A centrifuge motor hangs under this part and its spindle housing stands on top, and the two shafts must line up. The motor has a 70 mm pilot, 2.5 high, and four M6 screws on a 90 mm circle at 45°. The housing has a 110 mm flange with a 70 mm spigot, 4 deep, and four M6 screws on a 94 mm circle, starting at 15°. Four rubber mounts, 30 mm across with an M6 thread, carry it all from below, 85 mm from the axis at 45°. A vibration sensor with an M6 stud, 17 mm across flats, belongs close to one mount. The whole drive weighs about 10.5 kg, and its peak torque is 7.2 N m. Cooling air rises past it. We make 20 a year.

Alignment comes first. Both pilots are 70 mm, so I run one bore right through the plate and let motor and housing enter it from either side. They take up 6.5 of its 12 mm, and one cut makes them concentric.

The loads are small: 26 N of weight on each mount, and 7.2 / 0.085 / 4 = 21 N sideways. The 12 mm are there for stiffness and for M6 threads twice as deep as their diameter.

The outline is a disc of 66 mm radius with four arms, 40 mm wide, out to the mounts. A square plate would block the air between them. Fillets of 12 mm join arms and disc.

The sensor's thread lies on one arm, 68 mm from the axis, between the housing's flange and the mount's screw. The plate is laser-cut from 6061 tooling plate, then drilled, tapped and bored.

The part in CadQuery (millimetres):

```python
"""Drive cradle."""

from math import cos, hypot, radians, sin
import cadquery as cq


def polar(r, angle, centre=(0, 0)):
    return centre[0] + r * cos(radians(angle)), centre[1] + r * sin(radians(angle))


def ring(r, count, start=0, centre=(0, 0)):
    return [polar(r, start + 360 * k / count, centre) for k in range(count)]


CLEARANCE = {2: 2.4, 2.5: 2.9, 3: 3.4, 4: 4.5, 5: 5.5, 6: 6.6, 8: 9}  # ISO 273 medium
LEAD_IN = 0.5
BIG_PILOT = 70
BIG_PCD = 90
STANDS = ring(85, 4, 45)
CRADLE_T = 12
CRADLE_R = 66
CRADLE_ARM = 40
TOWER_SCREWS = ring(47, 4, 15)
SHAKE_AT = polar(68, 45)

BIG_SCREWS = ring(BIG_PCD / 2, 4, 45)

arm_length = 2 * hypot(*STANDS[0]) + CRADLE_ARM

plan = (
    cq.Workplane("XY")
    .circle(CRADLE_R)
    .extrude(CRADLE_T)
    .union(cq.Workplane("XY").slot2D(arm_length, CRADLE_ARM).extrude(CRADLE_T))
    .union(cq.Workplane("XY").slot2D(arm_length, CRADLE_ARM, 90).extrude(CRADLE_T))
    .edges("|Z")
    .filter(lambda e: abs(hypot(e.Center().x, e.Center().y) - CRADLE_R) < 0.01)
    .fillet(12)
    .rotate((0, 0, 0), (0, 0, 1), 45)
)

result = (
    plan.faces(">Z")
    .workplane(origin=(0, 0, CRADLE_T))
    .cskHole(BIG_PILOT, BIG_PILOT + 2 * LEAD_IN, 90)  # takes the motor's pilot below and the housing's above
    .pushPoints(BIG_SCREWS + TOWER_SCREWS + [SHAKE_AT])
    .hole(6)
    .pushPoints(STANDS)
    .hole(CLEARANCE[6])
)
```
